Under a drone's parcel box run two cross members that hang it between the landing skids. Take the middle of the box's underside as datum. The box is 282 mm wide, and its ribbed floor carries the load to the side walls. It is riveted to the member at 112 mm either side with 4 mm rivets, and two more rivets at 22 mm either side hold a strap loop inside.

The skid fittings' inner faces are 292 mm apart. An M4 bolt comes inward through each, 10 mm above the box's underside, and must find a thread there. The ground is 12 mm below the box. Box and parcel weigh 12 kg together, so in a 3 g landing each end takes 88 N with the parcel in the middle. Along the box, 40 mm are free. It gets wet; 600 a year.

With only 12 mm to the ground, the member has to be thin, so it is a flat strap with its ends turned up to meet the bolts. It is cut from 2 mm sheet and bent twice, with inside radii of 2 mm, which 5052-H32 takes without cracking. It leaves 10 mm to the ground before the rivet heads.

The worst section is at the outer rivet, 34 mm from the bolted face. There 88 N gives 3.0 N m. A strap 36 mm wide, less the 4.1 mm hole, has 21 mm³, so it sees 140 MPa against about 195 MPa yield, as long as a heavy parcel rides near the middle.

The turned-up ends are 292 mm apart outside, which fits between the fittings, and clear the box by 3 mm a side. They rise 19 mm, to leave metal around the bolt. Each has a 5.4 mm hole for a pressed-in M4 nut, as 2 mm sheet is too thin for a thread. The strap is anodised against the wet.

The model, in build123d:

```python
"""Case bearer. A strap under the case; its upper face is z = 0."""

from build123d import *

CLINCH_HOLE = {3: 4.2, 4: 5.4}
RIVET_HOLE = 4.1
LEG_Y = 159
SKID_Z = 22
CORNER_PAD = 13
CASE_Z = 12
LOOP_RIVETS = 44
BEARER_WIDTH, BEARER_T, BEARER_TOP, BEARER_RIVET_Y = 36, 2, 31, 112
BEARER_HALF = LEG_Y - CORNER_PAD

high = BEARER_TOP - CASE_Z
with BuildPart() as bearer:
    with BuildSketch(Plane.YZ):
        with Locations((0, high)):
            RectangleRounded(2 * BEARER_HALF, 2 * (high + BEARER_T), 2 * BEARER_T)
            RectangleRounded(2 * (BEARER_HALF - BEARER_T), 2 * high, BEARER_T, mode=Mode.SUBTRACT)
        split(bisect_by=Plane.XZ.offset(-high))
    extrude(amount=BEARER_WIDTH / 2, both=True)
    with Locations(Plane((0, 0, SKID_Z - CASE_Z), z_dir=(0, 1, 0))):
        Hole(CLINCH_HOLE[4] / 2)
    for pitch in (2 * BEARER_RIVET_Y, LOOP_RIVETS):
        with GridLocations(0, pitch, 1, 2):
            Hole(RIVET_HOLE / 2)

result = bearer.part
```
